A 260 g camera gimbal hangs under a drone on four rubber balls between an upper and a lower plate, and one pattern must serve for both: 600 a year. From the plate's centre, the balls sit at (±21.5, ±25); their 8 mm necks snap into sheet 1.5 mm thick. The upper plate hangs from M3 screws at (±25, ±7), which are driven from above with no room for a spanner below, and passes leads in an 8 mm grommet at (0, -7). The lower one carries the gimbal's bracket on M3 screws at (-1.5, 17) and (9.5, 17), a 22 × 28 mm controller on its upper face, and lead grommets of 8 mm at (±18, 0). Hard landings load the gimbal with three times its weight, outdoors in dry weather.

The balls' necks settle the thickness at 1.5 mm. The load is small: 0.26 kg × 3 × 9.81 is 7.7 N, or 1.9 N a ball. Phenolic laminate carries that, insulates the controller from the gimbal, and is routed cheaply.

One pattern for both places means that every hole is in every plate. Some stay empty, but there is one program and one spare part, and the controller simply covers the unused front lead hole in the lower plate.

The middle is a 43 × 50 mm field for the controller. Round ears of 9.5 mm radius at its corners keep 5.5 mm of land about each 8 mm ball hole, since the rubber lips are pulled through there. A cross web 60 mm wide and 24 mm deep reaches out to the hanging screws. Their holes are 4.2 mm, for press nuts that need no spanner. Inside corners are rounded to 1.5 mm.

The part in CadQuery (millimetres):

```python
"""Damper plate."""

import cadquery as cq

CLEAR = {2: 2.4, 2.5: 2.7, 3: 3.2}
PLATE = 1.5
EDGE_R = 1.5
PRESS_NUT_HOLE = 4.2
LEAD_HOLE_D = 8
FEED_Y = -62
GIMBAL_AT = (4, -63, 117)  # where the gimbal's axes cross, in the drone's frame, as are FEED_Y and DAMPER_Y; the plate's centre is at (0, DAMPER_Y) there
DAMPERS, DAMPER_Y = (43, 50), -55
DAMPER_NECK = 8
DAMPER_EAR_R, DAMPER_WEB = 9.5, (60, 24)
GIMBAL_BOLTS, LEAD_HOLES = (50, 14), 36
HANGER_BOLTS = 11
HANGER_BOLT_Y = 25
HANGER_SCREWS = [
    (GIMBAL_AT[0] + x * HANGER_BOLTS / 2, GIMBAL_AT[1] - DAMPER_Y + HANGER_BOLT_Y) for x in (-1, 1)
]

outline = (
    cq.Workplane("XY")
    .rect(*DAMPERS)
    .extrude(PLATE)
    .union(cq.Workplane("XY").rect(*DAMPER_WEB).extrude(PLATE))
    .union(cq.Workplane("XY").rarray(*DAMPERS, 2, 2).circle(DAMPER_EAR_R).extrude(PLATE))
    .edges("|Z")
    .filter(lambda e: abs(e.Center().x) < DAMPER_WEB[0] / 2 + 0.1)
    .fillet(EDGE_R)
)

plate = (
    outline
    .rarray(*DAMPERS, 2, 2)
    .circle(DAMPER_NECK / 2)
    .rarray(*GIMBAL_BOLTS, 2, 2)
    .circle(PRESS_NUT_HOLE / 2)
    .pushPoints(HANGER_SCREWS)
    .circle(CLEAR[3] / 2)
    .pushPoints([(-LEAD_HOLES / 2, 0), (LEAD_HOLES / 2, 0), (0, FEED_Y - DAMPER_Y)])
    .circle(LEAD_HOLE_D / 2)
    .cutBlind(PLATE)
)

result = plate
```
